- Job: fill the space between a wrist servo and the plate beside it, inside a robot's forearm, so that the servo can be clamped from both sides.
- The servo is 25 mm wide and sits midway between two plates whose inner faces are 50 mm apart.
- Each side of the servo has two M3 threads. Measured from its output axis towards its tail, and down from its top face, they lie at (−3, 24) and (9, 8) mm. The plates have 3.4 mm holes in line with them.
- Room on the servo's side: from −10 to 17 mm along, and from 0 to 32 mm down. Beyond that comes its plug.
- Load: the servo's stall torque of 2.9 N m, about its output axis.
- Dry, indoors, up to 45 °C.
- Needed: 20 a year, for both sides of both arms.

Half of the 25 mm that the servo leaves free is 12.5 mm, and that is the thickness. The servo's torque reaches each side as 2.9 / 0.025 = 116 N, which the two clamped screws carry.

A block of 22 × 26 mm covers both screw points and stays inside the room. Its broad faces spread the screws' pressure to about 1 MPa for 500 N, low enough for nylon to keep its thickness. So PA12 will do, and it can be sintered in black and tumbled, with no machining. The screw holes are 3.4 mm, in line with the plate's. Between them is a 9 mm hole.

Both faces are flat and alike. The hole pattern is not symmetric, but turning the part over mirrors it, so one shape fits either side of either servo.

CAD program (build123d, mm):

```python
"""Wrist shim."""

from build123d import *

def oblong(x0, x1, y0, y1, radius):
    return [(x0, y0, radius), (x1, y0, radius), (x1, y1, radius), (x0, y1, radius)]


SERVO_H = 40
SMALL_W = 25
SMALL_SIDE = [(-3, -24), (9, -8)]
DISC_H = 5
FORK_X = SERVO_H / 2 + DISC_H
CUT = Mode.SUBTRACT


def rod(at, way, d, length, start=0):
    """A cylinder that begins `start` along `way` from a point."""
    return Solid.make_cylinder(d / 2, length, Plane(Vector(at) + way * start, z_dir=way))


def profile(outline):
    """A face through corners (u, v) or (u, v, radius)."""
    with BuildSketch(mode=Mode.PRIVATE) as sketch:
        turn = sum(a[0] * b[1] - a[1] * b[0] for a, b in zip(outline, outline[1:] + outline[:1]))
        Polygon(*[p[:2] for p in outline[::1 if turn > 0 else -1]], align=None)
        for u, v, radius in (p for p in outline if len(p) == 3):
            fillet(sketch.vertices().sort_by_distance((u, v, 0))[0], radius)
    return sketch.face()


def bores(holes):
    """Tapped holes (d, mouth, way, depth), plain at their major diameter."""
    return [rod(at, way, d, depth) for d, at, way, depth in holes]


def plate(outline, thick, holes=(), windows=(), taps=()):
    """A flat plate about z = 0, with round holes (d, centres), windows and tapped holes."""
    with BuildPart(mode=Mode.PRIVATE) as flat:
        with BuildSketch():
            add(outline if isinstance(outline, Face) else profile(outline))
            for d, centres in holes:
                with Locations(*centres):
                    Circle(d / 2, mode=CUT)
            for window in windows:
                add(profile(window), mode=CUT)
        extrude(amount=thick / 2, both=True)
        if taps:
            add(bores(taps), mode=CUT)
    return flat.part


between_plates = 2 * FORK_X

result = plate(oblong(-8, 14, -29, -3, 4), (between_plates - SMALL_W) / 2, [(3.4, SMALL_SIDE), (9, [(3, -16)])])
```
